This wall closes the rear of a 336 mm wide sheet-metal box on an outdoor rail cart and carries two roller units; the datum is the middle of its foot, on the outer face. The lid's gasket lies 115.6 mm up; M4 screws enter from the floor at 0 and ±120 mm and from the lid at −140, −30 and 140 mm, all 6.35 mm in, a handle has M5 threads at ±158 mm, 104.1 mm up, and each roller unit, at −105 or 135 mm and 60.1 mm up, has four M4 threads at ±9.5 mm across and ±12.1 mm in height, with 4 mm pins at ±9.5 mm. Each unit is pushed up with 160 N, 82 mm behind the wall, gear motors stand 15 mm in from the outer face, and ten walls are needed a year.

The wall must hold threads in its edges and take 160 × 0.082 = 13 N·m from each roller unit. I mill it from 12.7 mm phenolic laminate, which leaves 4.3 mm on each side of an M4 edge thread and needs no bends or welds.

Behind the near unit a rib 36 mm wide stays solid, and behind the far one the board is solid to the edge. At the rib's row of screw holes the stress is about 23 MPa, even if one side takes the whole moment. Elsewhere two pockets, 10 mm deep from inside, leave a 2.7 mm skin and save about 0.23 kg.

The motors leave only 2.3 mm behind the wall, so the roller units' screw heads sit in counterbores 9 mm across and 3 mm deep. Blind 4 mm holes from outside locate the units.

The model, in FreeCAD:

```python
"""Rear wall, lying on its outer face: from the middle of its foot, X runs across the wall, Y up it and Z into the box."""

import FreeCAD as App
import Part
from FreeCAD import Vector

UP, DOWN, FAR, NEAR = Vector(0, 0, 1), Vector(0, 0, -1), Vector(0, 1, 0), Vector(0, -1, 0)
SIDES = (-1, 1)  # near, far
SHEET = 1.9
WALL_T = 12.7
PITCH = {3: 0.5, 4: 0.7, 5: 0.8, 6: 1, 8: 1.25, 10: 1.5, 12: 1.75}
CLEAR = {3: 3.4, 4: 4.5, 5: 5.5, 6: 6.6, 8: 9, 10: 10.5}
DOWEL_D = 4
BOX_W = 336
FLOOR_Z = 20
RIM_Z = 137.5
INSIDE_Z = FLOOR_Z + SHEET
WALL_H = RIM_Z - INSIDE_Z
WALL_POCKET, REAR_POCKET_DEPTH = (128, 76, 7), 10  # of the first three only the pockets' height, 76, is used here; they are 10 deep
REAR_RIB_W, REAR_POCKET_EDGE = 36, -150  # the rear wall stays solid behind each truck
REAR_LID_Y = (-140, -30, 140)
WALL_FOOT_Y = (-120, 0, 120)
REAR_HANDLE = dict(d=12, span=316, out=38, r=24)
REAR_HANDLE_Z = 126
TRUCK_Y = 15
TRUCK_Z = 82
TRUCK_BASE = 240
KNUCKLE_T = 16
KNUCKLE_PLAY = 0.2
FORK_CHEEK = 8
FORK_PITCH = 19
FORK_COUNTERBORE = (9, 3)


def bore(spot, into, d, depth, blind=False, pitch=0):
    """The solid that a hole takes away; blind ones end in the drill's point."""
    spot = Vector(*spot)
    start = spot - into * 0.2
    if not blind:
        return Part.makeCylinder(d / 2, depth + 0.4, start, into)
    core = round(d - pitch, 1) / 2
    drilled = depth + 2.5 * pitch  # full-diameter depth of the drill
    hole = Part.makeCylinder(d / 2, depth + 0.2, start, into)
    if pitch:
        hole = hole.fuse(Part.makeCylinder(core, drilled + 0.2, start, into))
    point = Part.makeCone(core, 0, 0.6 * core, spot + into * drilled, into)
    return hole.fuse(point).removeSplitter()


def clear(size, spot, into, depth):
    return bore(spot, into, CLEAR[size], depth)


def tapped(size, spot, into, depth):
    return bore(spot, into, size, depth, blind=True, pitch=PITCH[size])


TRUCKS = [TRUCK_Y + s * TRUCK_BASE / 2 for s in SIDES]
FORK_GAP = KNUCKLE_T + KNUCKLE_PLAY
FORK_PINS = [(s * FORK_PITCH / 2, 0) for s in SIDES]
FORK_SCREWS = [(y, s * (FORK_GAP + FORK_CHEEK) / 2) for y, _ in FORK_PINS for s in SIDES]
TRUCK_PINS = [(t + y, TRUCK_Z + z) for t in TRUCKS for y, z in FORK_PINS]
TRUCK_SCREWS = [(t + y, TRUCK_Z + z) for t in TRUCKS for y, z in FORK_SCREWS]


def wall_edge_holes(lid):
    return [tapped(4, (y, WALL_H, WALL_T / 2), NEAR, 13.5) for y in lid] + [tapped(4, (y, 0, WALL_T / 2), FAR, 12) for y in WALL_FOOT_Y]


REAR_WALL_HOLES = wall_edge_holes(REAR_LID_Y) + [
    *[clear(5, (s * REAR_HANDLE["span"] / 2, REAR_HANDLE_Z - INSIDE_Z, WALL_T), DOWN, WALL_T) for s in SIDES],
    *[clear(4, (y, z - INSIDE_Z, WALL_T), DOWN, WALL_T) for y, z in TRUCK_SCREWS],
    *[bore((y, z - INSIDE_Z, 0), UP, DOWEL_D, 6, blind=True) for y, z in TRUCK_PINS]]
REAR_WALL_SEATS = [(y, z - INSIDE_Z, WALL_T) for y, z in TRUCK_SCREWS]  # the heads lie sunk, clear of the wheel motors
REAR_RIB_Y = TRUCK_Y - (TRUCK_BASE + REAR_RIB_W) / 2
REAR_POCKETS = [(TRUCK_Y, TRUCK_BASE - REAR_RIB_W), ((REAR_POCKET_EDGE + REAR_RIB_Y) / 2, REAR_RIB_Y - REAR_POCKET_EDGE)]

wall = Part.makeBox(BOX_W, WALL_H, WALL_T, Vector(-BOX_W / 2, 0, 0))
for y, length in REAR_POCKETS:
    corner = Vector(y - length / 2, (WALL_H - WALL_POCKET[1]) / 2, WALL_T - REAR_POCKET_DEPTH)
    pocket = Part.makeBox(length, WALL_POCKET[1], REAR_POCKET_DEPTH, corner)
    upright = [e for e in pocket.Edges if e.BoundBox.ZLength > REAR_POCKET_DEPTH / 2]
    wall = wall.cut(pocket.makeFillet(10, upright))
for seat in REAR_WALL_SEATS:
    wall = wall.cut(Part.makeCylinder(FORK_COUNTERBORE[0] / 2, FORK_COUNTERBORE[1], Vector(*seat), DOWN))
for hole in REAR_WALL_HOLES:
    wall = wall.cut(hole)

result = wall.removeSplitter()
Part.show(result)
```
